- Sheet for a servo motor's rotor core, which carries the magnets and passes torque to the shaft. 540 sheets make 270 mm.
- Shaft: 50.06 mm across, ±0.0065, with one keyway 8 wide and 3 deep at 90°.
- Magnets: eight poles centred within 2.2° of 0°, 45°, 90° and so on, each 38° wide, with an inside diameter of 89.1 mm. They are glued on with a 0.05 mm film.
- Peak torque on the whole stack: 230 N m. Top speed: 4,500 rpm.
- The axis starts and stops all day, so inertia should be low.
- A year's need is 1,620,000 sheets.

The outside is 89 mm, which leaves the glue its 0.05 mm film. The bore is 50 ±0.04 mm, so even the loosest sheet keeps about 0.013 mm of press on the shaft.

That press should carry the peak torque, but I back it up with a tab, 7.9 wide and 2.5 high, that sits in the keyway. If the press gave nothing, 230 N m would put some 9,700 N on 540 tabs, roughly 21 MPa on their flanks.

Eight 11 mm holes on a 67 mm circle take about 1.6 kg out of the stack. They lie under the middles of the poles, where little flux runs, and leave 3 mm to the bore and 5.5 mm to the rim.

M400-50A at 0.5 mm suits the flux, and the quantity pays for a progressive die. The holes serve there as pilots.

CAD program (build123d, mm):

```python
"""Rotor lamination."""

from build123d import *

SHEET = 0.5
POLES = 8
ROTOR_CORE_D = 89
LIGHT_HOLE_D, LIGHT_HOLE_CIRCLE = 11, 67
TAB_W = 7.9
TAB_H = 2.5
CORE_SEAT_D = 50


def rotor_bore():
    with BuildSketch() as bore:
        Circle(CORE_SEAT_D / 2)
        with Locations((0, CORE_SEAT_D / 2)):
            RectangleRounded(TAB_W, 2 * TAB_H, 0.5, mode=Mode.SUBTRACT)
    return bore.sketch


with BuildPart() as sheet:
    with BuildSketch():
        Circle(ROTOR_CORE_D / 2)
        add(rotor_bore(), mode=Mode.SUBTRACT)
        with PolarLocations(LIGHT_HOLE_CIRCLE / 2, POLES):
            Circle(LIGHT_HOLE_D / 2, mode=Mode.SUBTRACT)  # under the poles' middles, where little flux runs
    extrude(amount=SHEET)

result = sheet.part
```
